This is the piece by which a thigh socket is bolted to a prosthetic knee: its top must be the usual four-sided male pyramid, 18 mm across the top with flanks narrowing downward at 14 degrees, on a dome that lets a receiver with a 36 mm seat tilt. Taking its seat on a sliding collar as datum, the collar is 33 mm wide and has an M14 x 1 hole 12.1 mm deep, which a 5 mm dowel enters from one side, 3.65 mm down, and ends 0.5 mm short of its axis; below it, from 12.3 to 14.3 mm down, the knee's head has a closed slot 6 mm wide and 15 mm long, in which the piece must limit the collar's slide to 10 mm. Proof loading bends it with about 240 N m at the seat, grub screws bite on its flanks, and 600 are wanted a year.

A stem alone would not stand 240 N m in bending, so the dome's underside seats on the collar and the stem only pulls. Tightened to 80 N m, the M14 stem pulls about 80 / (0.2 × 0.014) = 29 kN. Tipping over the collar's edge, 16.5 mm out, needs 240 / 0.0165 = 15 kN. A round relief under the head keeps the first thread out of the corner.

The dome is 40 mm across with a 25 mm radius. The flanks run into it with 3 mm root radii, because the neck is the narrowest place. It is about 14 mm square, and a load across its corners gives 240,000 / (14³ / 8.5) = 740 N/mm², more than stainless 420 bar yields at as supplied, so the piece is hardened after cutting, which also resists the grub screws.

Stem, dome and neck are turned, and the four flanks are milled. A 5 mm peg at the stem's end runs in the 15 mm slot and gives the 10 mm of slide. The cross hole for the dowel stops the stem from unscrewing.

The model, in FreeCAD:

```python
"""Pyramid."""

import math
import FreeCAD as App
import Part
from FreeCAD import Vector

RIM = 21                                  # the rim of the shin tube's socket, above the knee's lowest point
HEIGHT = 221                              # from the rim to the pyramid's top
A = (-10, 184)                            # y and z of the axle in the knee's head, from which TURRET_TOP counts
SMALL_LEAD = 0.3
TURRET_TOP = 31
DOVETAIL_H = 5
FOOT_LIFT = 0.2
SHIFT_PEG = 5
SHIFT_SLOT_DEPTH = 2
DOME_SEAT_Z = 7.3
STEM, STEM_L, STEM_RELIEF_R = 14, 12, 0.8                         # M14 x 1, tightened to 80 N m on the dome's underside
STEM_DOWEL, STEM_DOWEL_Z = (5, 16), DOME_SEAT_Z / 2               # keys the stem in the collar
PYRAMID_AF, PYRAMID_FLANK, PYRAMID_TALL, PYRAMID_ROOT_R = 18, 14, 11.3, 3     # four-sided prosthetic pyramid
PYRAMID_NECK, PYRAMID_CORNER, PYRAMID_SHOULDER, PYRAMID_CROWN = 16, 22.5, 2.5, 20.5     # its corners are turned off
DOME_D, DOME_R, DOME_RIM = 40, 25, 0.5
PYRAMID_H = RIM + HEIGHT - A[1] - TURRET_TOP - DOME_SEAT_Z

DOME_CENTRE = DOME_RIM - math.sqrt(DOME_R ** 2 - (DOME_D / 2) ** 2)
PEG_END = -DOME_SEAT_Z - DOVETAIL_H - SHIFT_SLOT_DEPTH + FOOT_LIFT


def beside_pyramid():
    """What is milled away beside one flank, down to the round root."""
    flank = math.radians(PYRAMID_FLANK)
    lean, floor, top = math.tan(flank), PYRAMID_H - PYRAMID_TALL, PYRAMID_H + 2 * PYRAMID_ROOT_R
    root = Vector(PYRAMID_AF / 2 - PYRAMID_TALL * lean, -DOME_D / 2, floor)
    setback = PYRAMID_ROOT_R / math.tan((math.pi / 2 - flank) / 2)
    to_centre = Vector(setback, 0, PYRAMID_ROOT_R)
    on_floor = root + Vector(setback, 0, 0)
    on_flank = root + Vector(math.sin(flank), 0, math.cos(flank)) * setback
    middle = root + to_centre * (1 - PYRAMID_ROOT_R / to_centre.Length)
    sides = Part.makePolygon([
        on_floor,
        Vector(DOME_D / 2, -DOME_D / 2, floor),
        Vector(DOME_D / 2, -DOME_D / 2, top),
        Vector(PYRAMID_AF / 2 + (top - PYRAMID_H) * lean, -DOME_D / 2, top),
        on_flank,
    ])
    arc = Part.Arc(on_flank, middle, on_floor).toShape()
    return Part.Face(Part.Wire(sides.Edges + [arc])).extrude(Vector(0, DOME_D, 0))


def make_pyramid():
    """Standard four-sided pyramid on a spherical dome; z = 0 is the dome's underside. Flanks and dowel hole are cut square to the seated thread."""
    r, relief = STEM / 2, STEM_RELIEF_R
    centre = Vector(0, 0, DOME_CENTRE)
    neck = Vector(PYRAMID_NECK / 2, 0, DOME_CENTRE + math.sqrt(DOME_R ** 2 - (PYRAMID_NECK / 2) ** 2))
    corner = Vector(PYRAMID_CORNER / 2, 0, PYRAMID_H - PYRAMID_SHOULDER)
    rim = Vector(DOME_D / 2, 0, DOME_RIM)

    # round root between the dome and the turned corners
    up = (corner - neck).normalize()
    out = Vector(up.z, 0, -up.x)
    start = neck + out * PYRAMID_ROOT_R - centre
    b = start.dot(up)
    rise = -b + math.sqrt(b ** 2 - start.dot(start) + (DOME_R + PYRAMID_ROOT_R) ** 2)
    root_centre = centre + start + up * rise
    on_corner = neck + up * rise
    on_dome = centre + (root_centre - centre) * (DOME_R / (DOME_R + PYRAMID_ROOT_R))
    root_middle = root_centre + (on_corner + on_dome - root_centre * 2).normalize() * PYRAMID_ROOT_R
    dome_middle = centre + (rim + on_dome - centre * 2).normalize() * DOME_R

    inner = Part.makePolygon([
        on_corner,
        corner,
        Vector(PYRAMID_CROWN / 2, 0, PYRAMID_H),
        Vector(0, 0, PYRAMID_H),
        Vector(0, 0, PEG_END),
        Vector(SHIFT_PEG / 2 - SMALL_LEAD, 0, PEG_END),
        Vector(SHIFT_PEG / 2, 0, PEG_END + SMALL_LEAD),
        Vector(SHIFT_PEG / 2, 0, -STEM_L),
        Vector(r - 0.7, 0, -STEM_L),
        Vector(r, 0, 0.7 - STEM_L),
        Vector(r, 0, -2 * relief),
    ])
    groove = Part.Arc(Vector(r, 0, -2 * relief), Vector(r - relief, 0, -relief), Vector(r, 0, 0)).toShape()
    underside = Part.makePolygon([Vector(r, 0, 0), Vector(DOME_D / 2, 0, 0), rim])
    dome = Part.Arc(rim, dome_middle, on_dome).toShape()
    root = Part.Arc(on_dome, root_middle, on_corner).toShape()
    section = Part.Face(Part.Wire(inner.Edges + [groove] + underside.Edges + [dome, root]))
    pyramid = section.revolve(Vector(0, 0, 0), Vector(0, 0, 1), 360)

    waste = beside_pyramid()
    for k in range(4):
        pyramid = pyramid.cut(waste.rotated(Vector(0, 0, 0), Vector(0, 0, 1), 90 * k))
    dowel_hole = Part.makeCylinder((STEM_DOWEL[0] + 0.05) / 2, STEM + 0.5,
                                   Vector(-STEM, 0, STEM_DOWEL_Z - DOME_SEAT_Z), Vector(1, 0, 0))
    return pyramid.cut(dowel_hole).removeSplitter()


result = make_pyramid()
Part.show(result)
```
